- Joins a microphone mount to its stand and forms the fixed half of the tilt joint.
- Datum: the tilt axis, which crosses the stand's axis at a right angle.
- Stand: 5/8-27 thread from below, at least 8 mm engaged. A 9 mm long adapter of the same thread may be fitted.
- The moving half is a tongue 5 mm thick with an 8.5 mm radius, and a Ø12 × 1 mm friction washer on each side. Behind it, 9 mm from the axis, comes a body 15 mm high and 21 mm wide.
- It must swing from upright over the top to upside down.
- An M4 stud pulls with 640 N into an M4 nut that must not turn. On the knob's side, a hexagon spacer, 7 mm across flats and 4 mm long, must slide and press the near washer.
- 20,000 a year.

The tongue and washers measure 7 mm, so the fork's slot is 7.4 mm and they drop in freely. It is 9.5 mm deep below the axis, which clears the tongue by 1 mm. The head is a dome of 8.5 mm radius, 0.5 mm inside the path of the body behind the tongue.

Zinc die casting suits this shape at 20,000 a year. Slot and holes are machined, and the socket is tapped 12 mm deep.

One cheek has a hexagon pocket for the nut, over a 1.6 mm web. The other has a hexagon hole right through, so the spacer slides but cannot turn. A spot face leaves the spacer proud, and the knob therefore presses on it and not on the stiff cheek.

Forty shallow flutes give grip on the Ø18.5 socket. Its wall is only about 1 mm at the thread, which is the part's weak spot.

The model, in FreeCAD:

```python
"""Swivel."""

import FreeCAD as App
import Part
from FreeCAD import Vector
from math import cos, degrees, radians, sin, tan

SEAT_DRAFT = 0.6
M4_CLEAR = 4.3
BLADE_T = 5
SWIVEL_D, SOCKET_Z, SWIVEL_L, SOCKET_D, FLUTES, FLUTE_DEPTH = 17, 15, 27, 18.5, 40, 0.2
SLOT_DEPTH = 9.5
SPOT_Y = 6.5
SPOT_D = 10
NUT_Y = 5.3
HEX_POCKET = 7.2
STAND_THREAD = 15.875
STAND_DEPTH = 12
SOCKET_BORE = 15
SOCKET_DEPTH = 13.5
FRICTION_T = 1
SLOT_PLAY = 0.4
STACK_Y = BLADE_T / 2 + FRICTION_T
SLOT_W = 2 * STACK_Y + SLOT_PLAY

X, Y, Z = Vector(1, 0, 0), Vector(0, 1, 0), Vector(0, 0, 1)


def polar(r, angle):
    return r * cos(radians(angle)), r * sin(radians(angle))


def taper(length, draft):
    return length * tan(radians(draft))


def fluted_socket(points, height, draft):
    """Drafted prism on a counterclockwise outline whose odd points are the flute roots."""
    up = Z * height
    inset = taper(height, draft)
    count = len(points)
    normals = [Z.cross(points[(k + 1) % count] - points[k]).normalize() for k in range(count)]

    # each corner's first and last point on the top outline
    corners = []
    for k, p in enumerate(points):
        before, after = normals[k - 1], normals[k]
        if k % 2:
            corners.append((p + up + before * inset, p + up + after * inset))
        else:
            tip = p + up + (before + after) * (inset / (1 + before.dot(after)))
            corners.append((tip, tip))

    faces = []
    top = []
    for k, p in enumerate(points):
        first, last = corners[k]
        if k % 2:
            # the draft opens each flute root into a cone
            before, after = normals[k - 1], normals[k]
            middle = p + up + (before + after).normalize() * inset
            top.append(Part.Arc(first, middle, last).toShape())
            side = Part.LineSegment(p, last).toShape()
            faces.append(side.revolve(p, Z, degrees(before.getAngle(after))))
        q = points[(k + 1) % count]
        following = corners[(k + 1) % count][0]
        top.append(Part.LineSegment(last, following).toShape())
        faces.append(Part.Face(Part.makePolygon([p, q, following, last, p])))

    faces.append(Part.Face(Part.makePolygon(points + [points[0]])))
    faces.append(Part.Face(Part.Wire(top)))
    return Part.makeSolid(Part.makeShell(faces))


r = SWIVEL_D / 2
part = Part.makeCone(r + taper(SOCKET_Z, SEAT_DRAFT), r, SOCKET_Z, Vector(0, 0, -SOCKET_Z))
part = part.fuse(Part.makeSphere(r, Vector(0, 0, 0), Z, 0, 90, 360))

base = Vector(0, 0, -SWIVEL_L)
socket = fluted_socket(
    [base + Vector(*polar(SOCKET_D / 2 - FLUTE_DEPTH * (k % 2), 180 * k / FLUTES), 0) for k in range(2 * FLUTES)],
    SWIVEL_L - SOCKET_Z,
    SEAT_DRAFT,
)
part = part.fuse(socket).removeSplitter()

for y in (NUT_Y, -r):
    corners = []
    for k in range(7):
        x, z = polar(HEX_POCKET / cos(radians(30)) / 2, 30 + 60 * (k % 6))
        corners.append(Vector(x, y, z))
    pocket = Part.Face(Part.makePolygon(corners)).extrude(Y * r)
    part = part.cut(pocket)

spot = Part.makeCylinder(SPOT_D / 2, r, Vector(0, -SPOT_Y, 0), -Y)
slot = Part.makeBox(2 * SOCKET_D, SLOT_W, r + SLOT_DEPTH, Vector(-SOCKET_D, -SLOT_W / 2, -SLOT_DEPTH))
part = part.cut(spot).cut(slot)

part = part.cut(Part.makeCylinder(SOCKET_BORE / 2, SOCKET_DEPTH, base))
part = part.cut(Part.makeCylinder(M4_CLEAR / 2, 2 * r, Vector(0, -r, 0), Y))
part = part.cut(Part.makeCylinder(STAND_THREAD / 2, STAND_DEPTH, base))

result = part.removeSplitter()
Part.show(result)
```
